On each crank of a robot gearbox, a ring is needed between the end of an eccentric cam and the tapered bearing beside it, to pass on the bearing's preload and to keep a caged roller set from wandering off the cam. The shaft is 12.012 mm thick, relieved to 11.612 mm over the 0.9 mm next to the cam; the cam is 22 mm, set 0.9 mm off the shaft's axis, the cage round it measures 23 mm inside, and the ring turns with the shaft in a 28 mm bore that doesn't turn with it. No more than 0.8 mm of length can be spared, oil is plentiful, and the yearly need is 15,000.

With 15,000 flat rings a year, a blanking die pays. Hardened spring-steel strip comes at its final thickness and needs no heat treatment afterwards, only tumbling to take off the burr.

The outside diameter is what matters. On the side of the throw, the cage's inner edge stands 11.5 + 0.9 = 12.4 mm from the shaft's axis. A 25.5 mm washer reaches 12.75 mm, so it still overlaps the cage there, and it keeps 1.25 mm clear of the bore round it. The 12.2 mm hole slides over the shaft with about 0.1 mm all round. In the relief next to the cam the washer can slip 0.29 mm sideways, and it still just overlaps the cage. The washer is 0.5 mm thick.

The part in build123d (millimetres):

```python
"""Thrust washer."""

from build123d import *

WASHER_D, WASHER_BORE, WASHER_T = 25.5, 12.2, 0.5
outside = WASHER_D
bore = WASHER_BORE
thickness = WASHER_T

with BuildPart() as ring:
    with BuildSketch():
        Circle(outside / 2)
        Circle(bore / 2, mode=Mode.SUBTRACT)
    extrude(amount=thickness)

result = ring.part
```
